- Role: the outermost of three concentric shafts in a robot's forearm; it turns the roll reducer.
- Datum: the elbow axis, x forward.
- Belt pulley: 24 mm long from x = −97, on a spline DIN 5480 45 × 1 with 44 teeth, kept by a circlip behind it.
- Ball bearing 45 × 75 × 16 from x = −60 to −44, fitted from the rear.
- Reducer's input: the same spline, from x = 738 to 757; it carries the front end.
- Lip seal 48 × 62 × 8 from x = 705 to 713; the shaft enters it from the rear. The hole beside it is 56 mm.
- Inside runs a 32 mm shaft. Its 30 mm journal turns in a needle cup 30 × 37 × 12 from x = −97 to −85; a sealing ring 30 × 37 × 4 right behind the cup keeps the oil in.
- Peak 27.5 N m; belt pull 900 N at x = −90; 3,000 rpm.
- 1,500 a year.

Everything inside it sets the bore, and everything round it the outside. A 34 mm bore leaves 1 mm round the inner shaft, and 50 mm outside gives the 45 mm bearing its shoulder. Precision tube of 42CrMo4 starts close to both, so only the ends are turned and splined.

Strength is ample. The belt overhangs the bearing's middle by 38 mm, which bends the 45 mm seat with 34,200 / 6,040 = 6 MPa. Whirling matters more over 800 mm. With an 8 mm wall the first critical speed is about 11,000 rpm, far above 3,000.

From the front the steps are a 44.8 mm spline, a 48 mm seal track and the 50 mm body. The spline passes the seal freely, and a cone leads the track in. The track is hardened; it and the bearing seat are ground. At the rear the bore opens to 37 mm for the needle cup and its sealing ring. Reliefs beside both splines let the hob run out.

The part in CadQuery (millimetres):

```python
"""Outer shaft. It lies along z, which is the brief's x: the distance forward from the elbow axis."""

import cadquery as cq
import math

FOREARM_LENGTH = 1100
PRESS = 0.02
SPLINE_OUTER = (45, 44)  # diameter and teeth; DIN 5480, module 1
RELIEF = 11  # room for the hob behind a spline
BULKHEAD = -60
BELT4_AT = -97
FORK_REAR = -348
OUTER_BEARING = (45, 75, 16)
OUTER_CUP = (30, 37, 12)
TUBE_SEAL = (48, 62, 8)


def polar(radius, angle):
    return radius * math.cos(angle), radius * math.sin(angle)


def half_tooth(spline, r, backlash=0.1):
    """Half the angle that a tooth spans at this radius, in radians."""
    d, teeth = spline
    pressure, pitch = math.radians(30), teeth / 2
    shift = (d - teeth - 1.1) / 2
    involute = lambda a: math.tan(a) - a
    width = math.pi / 2 + 2 * shift * math.tan(pressure) - backlash
    return width / (2 * pitch) + involute(pressure) - involute(math.acos(pitch * math.cos(pressure) / r))


def tip_d(spline):
    return spline[0] - 0.2


def root_d(spline):
    return spline[0] - 2.3


def relief_d(spline):
    return spline[0] - 2.6


def spline_shaft(spline, steps=2):
    """The outline of involute teeth, with a gap on +x."""
    teeth = spline[1]
    root, tip = root_d(spline) / 2, tip_d(spline) / 2
    radii = [root + (tip - root) * k / steps for k in range(steps + 1)]
    flank = [(r, half_tooth(spline, r)) for r in radii]
    points = []
    for k in range(teeth):
        middle = math.pi * (2 * k + 1) / teeth
        points += [polar(r, middle - a) for r, a in flank]
        points += [polar(r, middle + a) for r, a in reversed(flank)]
    return points


def hob(spline, z0, z1):
    """What the hob takes away around a spline."""
    return (
        cq.Workplane("XY", origin=(0, 0, z0))
        .circle(tip_d(spline) / 2 + 0.5)
        .polyline(spline_shaft(spline)).close()
        .extrude(z1 - z0)
    )


CHAMFER = 0.5
CONE_SLOPE = math.tan(math.radians(20))
PULLEY_LENGTH = 24  # of the belt pulley, with its hub
OUTER_END = FOREARM_LENGTH + FORK_REAR + 4
GROOVES = {16: 15.2, 17: 16.2, 30: 28.6, 45: 42.5}  # DIN 471
OUTER_CUP_AT = BELT4_AT

start = BELT4_AT - 5
spline_end = BELT4_AT + PULLEY_LENGTH - RELIEF
shoulder = BELT4_AT + PULLEY_LENGTH
bearing_end = BULKHEAD + OUTER_BEARING[2]
body_end = OUTER_END - 58
seal_end = OUTER_END - 18 - RELIEF
front_spline = OUTER_END - 18
cup_end = OUTER_CUP_AT + OUTER_CUP[2]

tip = tip_d(SPLINE_OUTER) / 2
relief = relief_d(SPLINE_OUTER) / 2
groove = GROOVES[45] / 2
bearing = (OUTER_BEARING[0] + PRESS / 2) / 2
body = 50 / 2
seal = TUBE_SEAL[0] / 2
cup = OUTER_CUP[1] / 2
bore = 34 / 2

# (radius, z) along the outside, with a lead-in at each end and shoulder. Grooves stay sharp.
outside = [
    (tip - CHAMFER, start), (tip, start + CHAMFER), (tip, BELT4_AT - 2),
    (groove, BELT4_AT - 2), (groove, BELT4_AT),
    (tip, BELT4_AT), (tip, spline_end),
    (relief, spline_end), (relief, shoulder),
    (bearing, shoulder), (bearing, bearing_end),
    (body - CHAMFER, bearing_end), (body, bearing_end + CHAMFER),
    (body, body_end - CHAMFER), (body - CHAMFER, body_end),
    (seal, body_end), (seal, seal_end - 1.5 / CONE_SLOPE), (seal - 1.5, seal_end),
    (relief, seal_end), (relief, front_spline),
    (tip, front_spline), (tip, OUTER_END - CHAMFER), (tip - CHAMFER, OUTER_END),
]
# and back along the bore
inside = [
    (bore + CHAMFER, OUTER_END), (bore, OUTER_END - CHAMFER),
    (bore, cup_end + CHAMFER), (bore + CHAMFER, cup_end),
    (cup, cup_end), (cup, start + CHAMFER), (cup + CHAMFER, start),
]

result = (
    cq.Workplane("XZ")
    .polyline(outside + inside).close()
    .revolve(360, (0, 0, 0), (0, 1, 0))
    .cut(hob(SPLINE_OUTER, start, spline_end))
    .cut(hob(SPLINE_OUTER, front_spline, OUTER_END))
)
```
